Design the rotating atomiser for our drone's nozzles, two on each aircraft and 4,000 a year. It breaks up to 8 L/min into droplets of 100 to 400 microns, by speed alone, up to 11,500 rpm.

Datum is its underside, on the axis. The motor's shaft comes from above: 8 mm round, ending 3 mm above the datum, with two flats 6 mm apart over its last 12 mm. From there an M5 stud goes on down and takes a lock nut against the underside. The fixed housing above has a skirt down to 14 mm, 59 mm across inside, and inside it the floor is at 25 mm. Liquid falls from a spout 25 mm off the axis, at 14 mm height. The finest droplets at full flow take 0.4 N m. Pesticide, fertiliser and grit pass over it, and customers will wash it by hand.

Fine droplets need rim speed. At 11,500 rpm a 100 mm disc reaches 60 m/s, and throwing 0.133 kg/s at that speed takes 0.133 × 60 × 0.05 = 0.4 N m, which is all the motor is asked for. So 100 mm it is.

Acetal moulds to a smooth surface and is light. Its own spin stresses it by about 4 MPa at the centre, so a 2 mm plate is enough.

Liquid lands on a smooth ring inside 33 mm radius and spreads there. From that radius, 24 ribs, 3 mm high, bring it up to the disc's speed and split it into even streams. They stop 1 mm short of the rim.

The hub is 14.5 mm high and about 14 across, and fits inside the housing's skirt. Its bore copies the shaft's two flats over 11.5 mm, so the drive doesn't depend on the nut's friction. The last 3 mm has a 5.2 mm hole, and the nut clamps that floor against the shaft's end. The hub's top stays 0.5 mm below the shoulder where the shaft's flats end. At 15 mm it would be level with it: a bore moulded 0.1 mm too deep would seat on that shoulder, and the nut would strain the floor.

The model, in CadQuery:

```python
"""Spray disc."""

from math import radians, tan
import cadquery as cq

DISC_D = 100
DISC_HUB = 14.5  # 0.5 short of the shoulder where the shaft's flats end, so that the bore's floor seats first
HUB_END = 3
DISC_SPINDLE = 8
DISC_FLATS = 6


def slope(angle):
    return tan(radians(angle))


def twin_flatted(z0, z1, play=0, draft=0):
    """The nozzle spindle's end with its two flats; with play, the bore that it drives."""
    r = DISC_SPINDLE / 2 + play
    flat = DISC_FLATS / 2 + play
    narrowing = (z1 - z0) * slope(draft)
    spindle = (
        cq.Workplane("XZ")
        .polyline([(0, z0), (r - narrowing, z0), (r, z1), (0, z1)])
        .close()
        .revolve(360, (0, 0, 0), (0, 1, 0))
    )
    flats = (
        cq.Workplane("XZ")
        .polyline([(narrowing - flat, z0), (flat - narrowing, z0), (flat, z1), (-flat, z1)])
        .close()
        .extrude(DISC_SPINDLE, both=True)
    )
    return spindle.intersect(flats)


r = DISC_D / 2
disc = (
    cq.Workplane("XZ")
    .polyline([(0, 0), (r, 0), (r - 0.2, 2), (7.2, 2), (7, DISC_HUB), (0, DISC_HUB)])
    .close()
    .revolve(360, (0, 0, 0), (0, 1, 0))
    .edges(cq.selectors.RadiusNthSelector(1))  # the foot of the hub
    .fillet(1)
)
vanes = (
    cq.Workplane("XY", origin=(0, 0, 2))
    .polarArray((33 + r - 1) / 2, 0, 360, 24)
    .rect(r - 1 - 33, 1.4)
    .extrude(3, taper=2)
)
disc = (
    disc.union(vanes)
    .cut(twin_flatted(HUB_END, DISC_HUB, 0.13, 0.5))
    .cut(cq.Workplane("XY").circle(5.2 / 2).extrude(HUB_END))
)

result = disc
```
